A sensor tower, a box tube of 80 x 120 with 4 mm walls, stands on a flat steel shelf inside a truck's body. It must come off as a unit for service. Design the foot between the two.

From the tube's axis, with x along its 80 side:

- The shelf has four M8 threads, at x = ±30 and y = ±76.
- Cables come up through an opening in the shelf, x = ±28 and y = ±45, with R10 corners. The foot mustn't narrow it.
- Screws are driven from above, beside the tube; their heads are 13 across.

The worst load is a person who pulls on the sensor at the tower's top with 300 N, 1,100 mm above the shelf, in any direction. The place is dry and under a cover. We build 300 towers a year.

300 N at 1,100 mm is 330 N m. The weak direction is along x, where the screws are only 60 mm apart. With the plate 100 mm long it tips about an edge 50 mm from the axis, and the two far screws then pull about 1.9 kN each, which is little for M8.

Each screw sits 16 mm outside the tube's wall. That bends the plate with 30 N m; over a strip 40 wide and 10 thick it makes 45 MPa. Mild steel S235 will do, and it welds readily to the tube.

The plate is 100 x 180 x 10, laser-cut. The holes are 9, and each screw head stays 9.5 mm clear of the tube, which leaves room for the seam and a key. The opening repeats the shelf's, 56 x 90 with R10 corners, so cables pass no step. It lies 8 to 11 mm inside the tube's inner walls.

CAD program (build123d, mm):

```python
"""Tower foot. The tube's axis is at x = 262, y = 0; the foot lies on the shelf at z = 0."""

from build123d import *

SIDES = (-1, 1)  # near, far
CLEAR = {3: 3.4, 4: 4.5, 5: 5.5, 6: 6.6, 8: 9, 10: 11, 12: 13.5, 16: 17.5}  # clearance holes, ISO 273
MEDIUM = 10
TOWER_X = (222, 302)
TOWER_HALF = 60
TOWER_BOLTS = [(x, s * 76) for x in (232, 292) for s in SIDES]


def span(u0, u1, v0, v1, r=0, mode=Mode.ADD):
    """A rectangle given by its edges."""
    with Locations(((u0 + u1) / 2, (v0 + v1) / 2)):
        RectangleRounded(abs(u1 - u0), abs(v1 - v0), r, mode=mode) if r else Rectangle(abs(u1 - u0), abs(v1 - v0), mode=mode)


def holes(d, places, mode=Mode.SUBTRACT):
    with Locations(*places):
        Circle(d / 2, mode=mode)


with BuildPart() as foot:
    with BuildSketch():
        span(TOWER_X[0] - 10, TOWER_X[1] + 10, -TOWER_HALF - 30, TOWER_HALF + 30, r=8)
        span(TOWER_X[0] + 12, TOWER_X[1] - 12, -45, 45, r=10, mode=Mode.SUBTRACT)
        holes(CLEAR[8], TOWER_BOLTS)
    extrude(amount=MEDIUM)

result = foot.part
```
